Inside each side of a robot hull, this part carries the inner ends of four axles. From the axles' midpoint and the ground, their ball bearings, 62 × 17 mm and free to slide, sit at (±123.03, 215) and (±369.06, 219) mm.

Six posts with 12 mm spigots hold it off the side plate, at (±402, 290), (±50, 320) and (±246, 192). It also carries:
- a sliding gearmotor plate on M8 bolts at x 172 and 287, z 301 and 349;
- a chain tensioner on M6 screws at x ±22, z 260 and 318, whose bolt tip travels from z 302 to 260;
- battery straps at x ±105, z 298;
- tray mounts at x ±316 and ±372, z 272.

A bearing pushes with up to 10 kN, and the motor's chain pulls 4.5 kN. One shape must serve both sides, 240 a year.

So many neighbours in one plane suit a single thick plate. It is laser-cut from 15.88 mm 6061-T6, and the bearing seats and two locating holes are then bored in one set-up, because the axles need them in line.

The thickness carries nearly the full width of the 17 mm bearings; 10 kN presses only 10 MPa on a seat. It also leaves almost 5 mm beside the M6 threads in the upper edge, which hold the battery straps. The tray's M4 threads are in that edge too.

Only the two end posts locate the plate. The other four have 13 mm holes, since six tight spigots would fight each other.

At least 11 mm of metal stays around each bearing, except where the tips of the tray's M4 holes at x ±372 come within 6.5 mm of the end bearings' seats. Five windows lighten the rest. A fork-shaped tower rises around the gearmotor to reach its four bolts, and a slot clears the tensioner's bolt. Turned half round, the same plate fits the other side.

CAD program (build123d, mm):

```python
"""Inner rail. z = 0 faces the middle; bearings enter from there, posts from the other side."""

import math
from collections import namedtuple
from build123d import *

TYRE_D = 430
AXLE_Z = TYRE_D / 2
END_LIFT = 4  # the end axles lie higher, so that their tyres carry less and scrub less in a turn
Chain = namedtuple("Chain", "pitch roller height inside plate seal width pin tooth")
LINK_CHAIN = Chain(15.875, 10.16, 15, 6.35, 2, 1, 18.7, 5.3, 5.8)  # 520: breaks at 36 kN; 2.0 kN at rated torque, 6.7 kN if one wheel takes the peak
LINK_TEETH = 21
IDLER_TEETH = 13
LOOP_LINKS = 52
PITCH = (LOOP_LINKS - LINK_TEETH) / 2 * LINK_CHAIN.pitch  # from axle to axle
LOOP_TILT = math.degrees(math.asin(END_LIFT / PITCH))
END_X = PITCH / 2 + PITCH * math.cos(math.radians(LOOP_TILT))
STATIONS = [(END_X, AXLE_Z + END_LIFT), (PITCH / 2, AXLE_Z), (-PITCH / 2, AXLE_Z), (-END_X, AXLE_Z + END_LIFT)]  # the left side's drive is the right one's turned half round
DRIVEN = 1  # the station that the motor chain reaches
MOTOR_CENTRES, MOTOR_ANGLE = 156.15, 47
MOTOR_WAY = (math.cos(math.radians(MOTOR_ANGLE)), math.sin(math.radians(MOTOR_ANGLE)))
MOTOR_X, MOTOR_Z = (at + MOTOR_CENTRES * way for at, way in zip(STATIONS[DRIVEN], MOTOR_WAY))
BEARING_D = 62
LEAD_IN = 0.5
BELLY_Z = 120
FLOOR_T = 3.04
FLOOR_Z = BELLY_Z + FLOOR_T
RAIL_T, RAIL_BOSS_R, RAIL_EAR, RAIL_WINDOW_H = 15.88, 43, 17, 56
END_POST, MIDDLE_POST, LOW_POST = (402, 290), (50, 320), (PITCH, 192)
RAIL_POSTS = [(s * x, z) for x, z in (END_POST, MIDDLE_POST, LOW_POST) for s in (-1, 1)]  # the end posts locate the rail; the others have play in it
POST_SPIGOT_D = 12
POST_FREE_HOLE = 13
TOWER_W, TOWER_GAP, TOWER_RISE, TOWER_DIP = 140, 90, 32, 46
MOTOR_BOLTS = [(i * 57.5, up) for i in (-1, 1) for up in (-28, 20)]
IDLER_X, IDLER_TRAVEL, IDLER_LIFT = 275, 42, 0.4  # a jack screw sinks each idler into the upper run, which takes up about 15 of chain
BRACKET_SLOT = 16.3
BRACKET_SCREWS = [(i * 22, up) for i in (-1, 1) for up in (16, -42)]
BATTERY_H = 165
CRADLE_T = FLOOR_T
STRAP_X = 105
STRAP_W = 40
STRAP_THREAD_L = 14
STRAP_DRILL_L = 18
PAD_SQUEEZED = 7
BATTERY_Z = FLOOR_Z + CRADLE_T
STRAP_Z = BATTERY_Z + BATTERY_H + PAD_SQUEEZED
MOUNT_XS = (316, 372)
MOUNT_Z = 272
MOUNT_THREAD_L = 12
MOUNT_DRILL_L = 15


def shifted(at, spots):
    return [(at[0] + x, at[1] + y) for x, y in spots]


def pitch_radius(teeth, kind):
    return kind.pitch / 2 / math.sin(math.pi / teeth)


IDLER_RISE = pitch_radius(LINK_TEETH, LINK_CHAIN) + pitch_radius(IDLER_TEETH, LINK_CHAIN) + IDLER_LIFT  # over the line of centres, on a new chain
IDLER_Z = AXLE_Z + (IDLER_X - PITCH / 2) * math.tan(math.radians(LOOP_TILT)) + IDLER_RISE / math.cos(math.radians(LOOP_TILT))
IDLER_SPOTS = [(IDLER_X, IDLER_Z), (0, AXLE_Z + IDLER_RISE), (-IDLER_X, IDLER_Z)]  # by loop: the outer ones on the side plate, the middle one on the rail


def rounded(points):
    """A closed outline; a third number rounds that corner."""
    with BuildSketch(mode=Mode.PRIVATE) as outline:
        with BuildLine():
            Polyline(*[p[:2] for p in points], close=True)
        make_face()
        for p in points:
            if len(p) > 2:
                fillet(outline.vertices().sort_by_distance((p[0], p[1], 0))[0], p[2])
    face = outline.sketch.face()
    return Sketch([face if face.normal_at().Z > 0 else -face])


def turned(points):
    """Half section (radius, z) of a round piece."""
    return Plane.XZ * rounded(points)


def drilled(d, depth, core, drill_depth):
    """A blind hole, tapped or reamed to d, downward from z = 0."""
    with BuildPart(mode=Mode.PRIVATE) as hole:
        revolve(turned([(0, 0), (d / 2, 0), (d / 2, -depth), (core / 2, -depth), (core / 2, -drill_depth), (0, -drill_depth - 0.18 * core)]))
    return hole.part


def rail_blank():
    """The rail's outline with its windows; x along the hull, y up."""
    low, high, top, dip = AXLE_Z - RAIL_BOSS_R, AXLE_Z + RAIL_BOSS_R, MOTOR_Z + TOWER_RISE, MOTOR_Z - TOWER_DIP
    (end, ear), (middle, head), inner = (v + RAIL_EAR for v in END_POST), (v + RAIL_EAR for v in MIDDLE_POST), END_POST[0] - RAIL_EAR
    saddle, seat, window_z = STRAP_X + STRAP_W / 2 + 6, MOUNT_XS[0] - 12, AXLE_Z + 0.5
    tower = lambda way: [(MOTOR_X + way * TOWER_W / 2, top, 8), (MOTOR_X + way * TOWER_GAP / 2, top, 4), (MOTOR_X + way * TOWER_GAP / 2, dip, 12)]
    outline = [(-end, low, 45), (end, low, 45), (end, ear, 15), (inner, ear, 15), (inner, MOUNT_Z, 4), (MOTOR_X + TOWER_W / 2, MOUNT_Z, 6), *tower(1), *tower(-1)[::-1], (MOTOR_X - TOWER_W / 2, STRAP_Z, 6),
               (middle, STRAP_Z, 6), (middle, head, 14), (-middle, head, 14), (-middle, STRAP_Z, 6), (-saddle, STRAP_Z, 8), (-saddle - STRAP_Z + high, high, 10),
               (MOUNT_Z - high - seat, high, 10), (-seat, MOUNT_Z, 4), (-inner, MOUNT_Z, 4), (-inner, ear, 15), (-end, ear, 15)]
    span = PITCH - 2 * RAIL_BOSS_R  # between two bearings' bosses
    with BuildSketch(mode=Mode.PRIVATE) as blank:
        add(rounded(outline))
        with Locations((0, window_z - 4)):
            RectangleRounded(span, RAIL_WINDOW_H - 8, 20, mode=Mode.SUBTRACT)  # lower, under the idler's slot
        with Locations(*[(s * LOW_POST[0] + k * (span / 2 + RAIL_EAR) / 2, window_z) for s in (-1, 1) for k in (-1, 1)]):
            RectangleRounded(span / 2 - RAIL_EAR, RAIL_WINDOW_H, 14, mode=Mode.SUBTRACT)
        with Locations((0, IDLER_SPOTS[1][1] - IDLER_TRAVEL / 2)):
            SlotCenterToCenter(IDLER_TRAVEL, BRACKET_SLOT, rotation=90, mode=Mode.SUBTRACT)  # for the tip of the idler's bolt
    return blank.sketch


RAIL_HOLES = [(POST_FREE_HOLE, RAIL_POSTS[2:]), (6.6, shifted(IDLER_SPOTS[1], BRACKET_SCREWS))]
RAIL_EDGE_HOLES = [*((s * STRAP_X, STRAP_Z, 6, STRAP_THREAD_L, 5, STRAP_DRILL_L) for s in (-1, 1)), *((s * x, MOUNT_Z, 4, MOUNT_THREAD_L, 3.3, MOUNT_DRILL_L) for s in (-1, 1) for x in MOUNT_XS)]

with BuildPart() as rail:
    extrude(rail_blank(), amount=RAIL_T)
    with Locations(*[Location((x, z, 0), (180, 0, 0)) for x, z in STATIONS]):
        CounterSinkHole(BEARING_D / 2, BEARING_D / 2 + LEAD_IN, counter_sink_angle=90)
    with Locations(*[(x, z, RAIL_T) for x, z in RAIL_POSTS[:2]]):
        CounterSinkHole(POST_SPIGOT_D / 2, POST_SPIGOT_D / 2 + LEAD_IN, counter_sink_angle=90)
    for d, spots in [*RAIL_HOLES, (8, shifted((MOTOR_X, MOTOR_Z), MOTOR_BOLTS))]:
        with Locations(*spots):
            Hole(d / 2)
    for x, z, *sizes in RAIL_EDGE_HOLES:
        with Locations(Location((x, z, RAIL_T / 2), (-90, 0, 0))):
            add(drilled(*sizes), mode=Mode.SUBTRACT)

result = rail.part
```
